Two leads enter a motor, one 7 mm thick and one 6 mm. An installer may pull either with 50 N or twist it, and none of that may reach the joints inside.

- Each lead passes between two bosses, 4.6 mm across and 13.4 mm apart, with holes for 2.2 x 8 mm tapping screws.
- Opposite the part, a fixed rib presses 0.5 mm into the jacket.
- The boss faces lie level with the axis of the 6 mm lead. At the 7 mm lead they lie 0.5 mm from the axis, towards the part.
- At the power lead, a gasket lies 5.4 mm beyond the boss faces.
- Live joints are near, so it must insulate and not feed a flame. About 90 C.
- The price calls for one part for both places: 40,000 a year.

One saddle serves both leads because the bosses already allow for their thickness. It is moulded in flame-retardant PA6-GF30, which insulates and stays stiff when warm.

- The groove is 2.5 mm deep from the ears' face. Under the 7 mm lead, 3 mm remains from axis to groove; under the 6 mm lead, 2.5 mm. In both cases the saddle bites 0.5 mm into the jacket, as the rib does.
- The ears seat hard on the bosses, so the squeeze doesn't depend on how tight the screws are.
- The groove has a 3.5 mm radius, to fit the thicker lead.
- The ears are 2.4 mm thick, which leaves 5.6 mm of screw in the boss. The middle is 2.6 mm thick under the groove. The whole is 5.1 mm deep and just clears the gasket.
- It is 5.2 mm wide and drafted by 1 degree.

The part in FreeCAD (millimetres):

```python
"""Lead clamp. A saddle for a lead along Y. It holds pull, push and twist; its ears seat on the bosses, which sets the squeeze."""

import math

import FreeCAD as App
import Part
from FreeCAD import Vector

mould_draft = 1
clamp_pitch, clamp_w, clamp_t, clamp_ear_t, clamp_groove = 13.4, 5.2, 2.6, 2.4, 2.5  # between the screws, width, thickness under the groove, ears' thickness, groove's depth
clamp_boss_d = 4.6
power_d = 7
clamp_spots = [(side * clamp_pitch / 2, 0) for side in (-1, 1)]


def clamp_blank():
    ear, hump, depth = clamp_pitch / 2 + clamp_w, (clamp_pitch - clamp_boss_d) / 2, clamp_groove + clamp_t
    top_r = clamp_w / 2
    low_r = top_r - depth * math.tan(math.radians(mould_draft))

    # drafted slot: a straight middle and two half cones
    x = clamp_pitch / 2
    section = [(-top_r, 0), (top_r, 0), (low_r, -depth), (-low_r, -depth), (-top_r, 0)]
    middle = Part.Face(Part.makePolygon([Vector(-x, y, z) for y, z in section])).extrude(Vector(clamp_pitch, 0, 0))
    ends = []
    for side in (-1, 1):
        end = Part.makeCone(low_r, top_r, depth, Vector(0, 0, 0), Vector(0, 0, 1), 180)
        end.Placement = App.Placement(Vector(side * x, 0, -depth), App.Rotation(Vector(0, 0, 1), -90 * side))
        ends.append(end)
    slot = middle.multiFuse(ends).removeSplitter()

    # side profile, across the full width
    half = [(ear, 0), (ear, -clamp_ear_t), (hump, -clamp_ear_t), (hump - 1.4, -depth)]
    points = [(-x, z) for x, z in half] + half[::-1]
    outline = Part.makePolygon([Vector(x, -clamp_w, z) for x, z in points + points[:1]])
    profile = Part.Face(outline).extrude(Vector(0, 2 * clamp_w, 0))
    low_edges = [e for e in profile.Edges
                 if abs(e.CenterOfMass.z + depth) < 0.01 and abs(e.CenterOfMass.y) < 0.01]
    profile = profile.makeFillet(1.5, low_edges)
    return slot.common(profile)


part = clamp_blank()
groove = Part.makeCylinder(power_d / 2, 2 * clamp_w, Vector(0, -clamp_w, power_d / 2 - clamp_groove), Vector(0, 1, 0))
part = part.cut(groove)
for x, y in clamp_spots:
    part = part.cut(Part.makeCone(1.2, 1.25, clamp_ear_t, Vector(x, y, -clamp_ear_t)))

result = part.removeSplitter()
Part.show(result)
```
